- Carries the motor that raises and lowers the pipette on a robot's head.
- Datum: the lead screw's axis (x, y) and the head plate's top edge (z 0).
- Head plate: x 22.5 to 28.5, y ±18, with M3 threads in its top at x 25.5, y ±12.
- Motor: stands above, shaft down, 42.3 mm square and 34 mm high. Spigot 22 mm across and 2 mm high; M3 threads on a 31 mm square, 4.5 mm deep; screw 8 mm across. The head's roof is at z 41.
- A second motor rides on the pipette slide and passes vertically through x -50 to -22, y ±14.
- Upper stop for the slide: two screw heads, 5.5 mm across at y ±8, must be halted at z 0.
- The sheet cover needs an M3 thread at y 22, z 3, behind its inner face at x -53.5.
- Thrust: up to 204 N upward if the motor stalls with the tip on the deck (0.26 N m on a lead of 8 mm, friction left out).
- Make 300 a year.

Height is short: the roof at z 41 and a 34 mm motor leave 7 mm. A flat plate 6 mm thick, lying on the head plate's top edge, keeps 1 mm free. I mill it from 6061 aluminium and anodise it.

The stalled motor lifts the plate 25.5 mm from its fixing screws. Across their two holes the stress is 204 x 25.5 / (40.2 x 6² / 6) = 22 MPa, so 6 mm is ample.

A recess of 22.2 mm, 2.5 mm deep, centres the motor's spigot. Below it the hole narrows to 11 mm. That passes the 8 mm screw and leaves a solid ring, 3.5 mm thick, where the slide's two screw heads strike. A hole as wide as the spigot would let them through.

The left edge stops 1.5 mm short of the passing motor. From the rear corner an arm 8 mm wide runs behind that motor, 4 mm clear, to the cover's side screw. Its inner corner has a 4.5 mm radius for the cutter.

The part in CadQuery (millimetres):

```python
"""Z motor bracket.

The origin lies on the pipette's axis; the brief's datum is at x 25, y 0, z 330 here.
"""

import cadquery as cq

SHEET = 1.5
Z_MOTOR_PITCH, Z_MOTOR_PILOT = 31, 22  # NEMA 17
PLATE_X = (47.5, 53.5)
PLATE_Z = (178, 330)
BRACKET_T = 6
HEAD_X = (-30, 116)
Z_SCREW_X = 25
PLATE_MID = sum(PLATE_X) / 2
PITCH = {3: 0.5}
CLEARANCE = {3: 3.4}


def thread_hole(plane, d, depth):
    """A tapped hole's thread and the core drilled ahead of it, along the plane's normal."""
    thread = cq.Workplane(plane).circle(d / 2).extrude(depth)
    core = cq.Workplane(plane).circle((d - PITCH[d]) / 2).extrude(depth + 2 * PITCH[d])
    return thread.union(core)


bracket = (
    cq.Workplane("XY", origin=(0, 0, PLATE_Z[1]))
    .polyline([
        (4.5, -21),
        (PLATE_X[1] + 1, -21),
        (PLATE_X[1] + 1, 26),
        (HEAD_X[0] + SHEET, 26),
        (HEAD_X[0] + SHEET, 18),
        (4.5, 18),
    ])
    .close()
    .extrude(BRACKET_T)
    .edges("|Z")
    .edges(cq.selectors.NearestToPointSelector((4.5, 18, PLATE_Z[1] + BRACKET_T / 2)))
    .fillet(4.5)
)

# Motor pilot and Z motor screws
bracket = (
    bracket.faces(">Z")
    .workplane(origin=(Z_SCREW_X, 0, 0))
    .cboreHole(11, Z_MOTOR_PILOT + 0.2, 2.5)
    .rarray(Z_MOTOR_PITCH, Z_MOTOR_PITCH, 2, 2)
    .hole(CLEARANCE[3])
)

# Bracket screws
bracket = (
    bracket.faces(">Z")
    .workplane(origin=(PLATE_MID, 0, 0))
    .pushPoints([(0, -12), (0, 12)])
    .hole(CLEARANCE[3])
)

# Head side screw
side_seat = cq.Plane(origin=(HEAD_X[0], 22, PLATE_Z[1] + BRACKET_T / 2), xDir=(0, 1, 0), normal=(1, 0, 0))
bracket = bracket.cut(thread_hole(side_seat, 3, 8 + 2 * PITCH[3]))

result = bracket
```
